Each machine stands on four M10 levelling feet, each locked by a nut from below, and this part joins a foot to the painted mild steel base. At two places it sits under a corner where two 4 mm walls meet, their outer faces 26 mm from the stud's axis; at the other two it sits under the middle of a tube 60 mm wide, its corners rounded to 4 mm, with a 12 mm hole above the stud. A foot carries 820 N, or twice that on an uneven floor. Forty a year, for indoor use.

One plate should serve both the corners and the tube, so I make it a plain square of mild steel with the thread in the middle. At 56 mm it stands 2 mm outside the corner's walls, which leaves a ledge for a weld bead, and 2 mm inside the tube's sides. There the tube's rounded corners have already curved 0.5 mm away from the plate, and the bead fills that groove; the plate's other two edges cross the tube's 52 mm flat and take a plain fillet.

The thickness comes from the thread: 10 mm gives an M10 stud more than six turns. It is also stiff enough. At a corner the stud stands 22 mm inside the wall, and if one wall alone took 1.6 kN, the plate would see 35 Nm, or 38 MPa over its 56 mm width.

It is laser-cut with 4 mm corner radii, tapped, and tumbled to take the edges off before it is welded on.

The part in FreeCAD (millimetres):

```python
"""Foot plate."""

import FreeCAD as App
import Part
from FreeCAD import Vector

FOOT_PLATE = (56, 10)

width, thickness = FOOT_PLATE

plate = Part.makeBox(width, width, thickness, Vector(-width / 2, -width / 2, -thickness))
corners = [
    e for e in plate.Edges
    if abs(e.Vertexes[0].X - e.Vertexes[1].X) < 1e-6 and abs(e.Vertexes[0].Y - e.Vertexes[1].Y) < 1e-6
]
plate = plate.makeFillet(4, corners)

hole = Part.makeCylinder(10 / 2, thickness + 2, Vector(0, 0, -thickness - 1))

result = plate.cut(hole)
Part.show(result)
```
